Two of these carry the rotor of a small motor, one at each end, and must run for life without attention. Lengths are from the inner face of the wall that each stands in.

- Seat: a steel boss with a 5.2 mm bore, its inner edge rounded by 0.3 mm, running outward from the wall's face by 2.2 mm at the front and 2.0 mm at the rear. The bush goes in from inside.
- Shaft: hardened steel, 1.990 to 1.996 mm, up to 8,700 rpm either way. The two seats may leave it 0.5° out of line.
- Thrust: a plastic washer, 4 mm outside and 2.1 mm in the bore, runs 1.5 mm inward of the wall's face.
- Loads: 4.7 N sideways; 50 N along the axis, onto the wall, while a pinion is pressed on.
- About 70 °C, dry and clean.
- 400,000 a year.

Life without attention at low load suits sintered bronze with oil in its pores. It is pressed to shape, so the flange costs no machining.

The body is 5.24 mm across, 0.04 mm tight in the boss. The flange is 7.4 mm across and 1.5 mm thick. It passes the 50 N to the wall and puts the thrust face where the washer runs. Its 0.2 mm root radius clears the boss's rounded edge.

Pressing in closes the bore, so it is sized again in place to 2.02 mm. Over the shaft's limits that leaves 0.024 to 0.030 mm. Along 2.75 mm of straight bore, even the smaller figure allows 0.5° of tilt. The side load gives 4.7 / (2 x 2.75) = 0.85 MPa, and 0.78 MPa m/s at full speed, under the usual 1.8 for this material.

The nose stops 0.3 mm below the front boss's lip and 0.1 mm below the rear one's, and has a 0.45 mm countersink.

The part in OpenSCAD (millimetres):

```openscad
// Bush.

$fn = 96;

SHEET = 0.7;
BOSS_H = 1.5;
BUSH_D = 5.24;
BUSH_SUNK = 0.3;
BUSH_MOUTH = 0.45;
BUSH_CHAMFER = 0.2;
BUSH_BORE = 2.02;  // as sized in its boss: 0.03 over the shaft, which lets a bush stand 0.5 degrees out of line
FLANGE_D = 7.4;
FLANGE_H = 1.5;
FLANGE_ROOT = 0.2;
BUSH_NOSE = SHEET + BOSS_H - BUSH_SUNK;

// Points of an arc about centre, from angle a to angle b.
function arc(centre, r, a, b, steps = $fn / 4) =
    [for (i = [0:steps]) let (t = a + (b - a) * i / steps) centre + r * [cos(t), sin(t)]];

// A half section (radius, depth) to revolve about the axis.
BUSH_SECTION = concat(
    [
        [BUSH_BORE / 2, BUSH_MOUTH - BUSH_NOSE],
        [BUSH_BORE / 2 + BUSH_MOUTH, -BUSH_NOSE],
        [BUSH_D / 2 - BUSH_CHAMFER, -BUSH_NOSE],
        [BUSH_D / 2, BUSH_CHAMFER - BUSH_NOSE]
    ],
    arc([BUSH_D / 2 + FLANGE_ROOT, -FLANGE_ROOT], FLANGE_ROOT, 180, 90),
    [
        [FLANGE_D / 2, 0],
        [FLANGE_D / 2, FLANGE_H],
        [BUSH_BORE / 2 + BUSH_CHAMFER, FLANGE_H],
        [BUSH_BORE / 2, FLANGE_H - BUSH_CHAMFER]
    ]
);

module bush() {
    rotate_extrude()
        polygon(BUSH_SECTION);
}

bush();
```
